Fitters want to see at a glance whether a robot's swing axis stands near zero; the exact setting is done elsewhere with a pin. The mark goes on a vertical flat at the front of the fixed deck, 145 mm from the axis, which has M4 threads 18 mm to each side of the middle at 273 and 299 mm above the floor. A stop pin in a 30 mm sleeve turns with the arm at 170 mm radius, down to 297 mm above the floor, and stands over the middle of the flat at zero, so plate and screw heads must stay within 155 mm of the axis; the shop is dry, and 200 are needed a year.

This is a flat mark with no load, so I laser cut it from 4 mm aluminium and paint it dark. Its face then lies at 149 mm and the button heads stand out to about 151. They sit 18 mm off the middle, so their crowns reach 152.5 mm from the axis, which leaves 2.5 mm to the passing sleeve.

The plate is 46 mm wide and 39 high, enough to put metal round the four 4.5 mm holes. A notch 3 mm wide in the top edge marks the middle. At zero the sleeve hides the notch from straight ahead, but the plate is wider than the sleeve: when 8 mm shows on each side, the axis is near zero. That is good enough for a glance.

CAD program (build123d, mm):

```python
"""Index plate. x runs across from the flat's middle, y is the height above the floor, z goes through the thickness."""

from build123d import *

CLEAR = {3: 3.4, 4: 4.5, 5: 5.5, 6: 6.6, 8: 9}


def grid(firsts, seconds):
    return [(a, b) for a in firsts for b in seconds]


INDEX_T = 4
INDEX_HALF = 23
INDEX_SPAN = (267, 306)
INDEX_SCREWS = grid((-18, 18), (273, 299))

with BuildPart() as plate:
    with BuildSketch():
        with Locations((0, sum(INDEX_SPAN) / 2)):
            RectangleRounded(2 * INDEX_HALF, INDEX_SPAN[1] - INDEX_SPAN[0], 2)
        with Locations(*INDEX_SCREWS):
            Circle(CLEAR[4] / 2, mode=Mode.SUBTRACT)
        with Locations((0, INDEX_SPAN[1])):  # notch in the top edge, at the swing axis's zero
            SlotCenterToCenter(6, 3, rotation=90, mode=Mode.SUBTRACT)
    extrude(amount=INDEX_T)

result = plate.part
```
